A lid's left arm slides on a rail, and this part carries the rail's carriage while it swings 67.5° about a shaft. All positions are rearward/up in mm from the shaft's axis, with the lid level. It takes a bronze hub with an 18 mm spigot at 0/0, the carriage (four M3 threads, 3 deep, 15 x 16 about −48.5/−11.5), a 12 mm drive post with an M5 thread in its end at −6.3/42.6 and a spring's 4 mm post at −32/45. A 4 mm pin on the arm moves from −40.5/35 straight down by 23 and must be caught if the arm comes loose. When level, the part lands on a fixed 8 mm pin at −72/−34. The drive post is pushed with up to 152 N, 19.5 mm inboard. Between carriage and housing there are 6.5 mm. Build 200 a year.

Only 6.5 mm are free beside the carriage, so this is a flat 5 mm plate with its screw heads sunk. Steel bends about a third as much as aluminium of that thickness, and mild steel is cheap to laser-cut. The seats are reamed in a jig.

The outline is a belt round the working points: hub, drive post, spring post, slot and a toe whose lower edge lands on the fixed pin. To the middle of the plate's thickness the drive post brings 152 N x (19.5 + 2.5) mm = 3,340 N mm. Even with the full 11.3 mm countersink taken out of an 18 mm width, that is 120 MPa.

The carriage's screws sit in counterbores 1.5 deep, and their heads stand only 0.15 proud. The remaining 3.5 mm let an M3 x 6 reach 2.5 into a thread of 3, without bottoming. The arm's pin gets a slot 6 wide with 1 mm to spare all round, so the rail does the guiding and the slot only catches. A second slot, 14 x 32, lies beside the hub.

The part in FreeCAD (millimetres):

```python
"""Left carrier."""

from math import acos, atan, atan2, cos, degrees, hypot, radians, sin

import FreeCAD as App
import Part
from FreeCAD import Vector

CLEAR = {2.5: 2.7, 3: 3.4, 4: 4.5, 5: 5.5}
SINK_D = {3: 6.8, 4: 9.1, 5: 11.3}  # countersinks for ISO 10642
TIGHT = 0.02  # holes for pressed pins are reamed so much under size


def four(x, y, y0=0):
    return [(i * x, y0 + j * y) for j in (-1, 1) for i in (-1, 1)]


def polar(r, angle, centre=(0, 0)):
    return (centre[0] + r * cos(radians(angle)), centre[1] + r * sin(radians(angle)))


BLOCK_Y = -7.5
AXLE_Y = 41
PRESS = 23
REACH = AXLE_Y - BLOCK_Y  # from the shaft's axis forward to the middle of the carriage
HALF_PRESS = degrees(atan(PRESS / 2 / REACH))
FINGER_X = -22
CARRIAGE_PATTERN = four(7.5, 8)
CARRIAGE_HOLES = [(-REACH + y, -PRESS / 2 + h) for y, h in CARRIAGE_PATTERN]
CARRIER_T = 5
CARRIAGE_GRIP, CARRIAGE_BORE = 3.5, 6.2  # M3 x 6 go 2.5 into the carriage's 3
CARRIER_HUB_R = 15
HUB_SPIGOT_D = 18
SPRING_HEAD = (-32, 45)
POST_STEM_D = 4
TRAVEL_PIN_AT, TRAVEL_PIN_D, TRAVEL_SPARE = (-40.5, 35), 4, 1  # keeps the carriage on its rail when the arm is off
DOG_D, DOG_LEVER = 12, 40
DOG_AT = polar(hypot(FINGER_X + DOG_D / 2, DOG_LEVER), degrees(atan2(DOG_LEVER, FINGER_X + DOG_D / 2)) - HALF_PRESS)
SHUT_STOP_AT, SHUT_STOP_D = (-72, -34), 8


def countersunk(size, x, y):
    r, sink_r = CLEAR[size] / 2, SINK_D[size] / 2
    hole = Part.makeCylinder(r, CARRIER_T, Vector(x, y, 0))
    return hole.fuse(Part.makeCone(sink_r, r, sink_r - r, Vector(x, y, 0)))


def upright_slot(x, y, spacing, width):
    """A slot along y, with its end arcs' centres so far apart."""
    r, h = width / 2, spacing / 2
    a, b = Vector(x + r, y - h, 0), Vector(x + r, y + h, 0)
    c, d = Vector(x - r, y + h, 0), Vector(x - r, y - h, 0)
    edges = [
        Part.LineSegment(a, b).toShape(),
        Part.Arc(b, Vector(x, y + h + r, 0), c).toShape(),
        Part.LineSegment(c, d).toShape(),
        Part.Arc(d, Vector(x, y - h - r, 0), a).toShape(),
    ]
    return Part.Face(Part.Wire(edges)).extrude(Vector(0, 0, CARRIER_T))


def belt_face(circles):
    """The outline of a belt laid anticlockwise round circles (x, y, radius)."""
    following = circles[1:] + circles[:1]
    runs = []
    for (x0, y0, r0), (x1, y1, r1) in zip(circles, following):
        along = Vector(x1 - x0, y1 - y0, 0)
        turn = App.Rotation(Vector(0, 0, 1), -degrees(acos((r0 - r1) / along.Length)))
        out = turn.multVec(along).normalize()
        runs.append((out, Vector(x0, y0, 0) + out * r0, Vector(x1, y1, 0) + out * r1))
    edges = []
    for (out, a, b), (next_out, c, _), (x, y, r) in zip(runs, runs[1:] + runs[:1], following):
        middle = Vector(x, y, 0) + (out + next_out).normalize() * r
        edges.append(Part.LineSegment(a, b).toShape())
        edges.append(Part.Arc(b, middle, c).toShape())
    return Part.Face(Part.Wire(edges))


slot_mid = (TRAVEL_PIN_AT[0], TRAVEL_PIN_AT[1] - PRESS / 2)
toe = (SHUT_STOP_AT[0], SHUT_STOP_AT[1] + SHUT_STOP_D / 2 + 5)
outline = belt_face([(*toe, 5), (-36, toe[1], 5), (0, 0, CARRIER_HUB_R), (*DOG_AT, 9), (*SPRING_HEAD, 6), (*TRAVEL_PIN_AT, 7.5)])
plate = outline.extrude(Vector(0, 0, CARRIER_T))

cuts = [
    Part.makeCylinder(HUB_SPIGOT_D / 2, CARRIER_T),
    upright_slot(*slot_mid, PRESS, TRAVEL_PIN_D + 2 * TRAVEL_SPARE),
    upright_slot(-24, 0, 32 - 14, 14),
    Part.makeCylinder((POST_STEM_D - TIGHT) / 2, CARRIER_T, Vector(*SPRING_HEAD, 0)),
]
for x, y in CARRIAGE_HOLES:
    hole = Part.makeCylinder(CLEAR[3] / 2, CARRIER_T, Vector(x, y, 0))
    bore = Part.makeCylinder(CARRIAGE_BORE / 2, CARRIER_T - CARRIAGE_GRIP, Vector(x, y, 0))
    cuts.append(hole.fuse(bore))
cuts.append(countersunk(5, *DOG_AT))

for tool in cuts:
    plate = plate.cut(tool)

result = plate.removeSplitter()
Part.show(result)
```
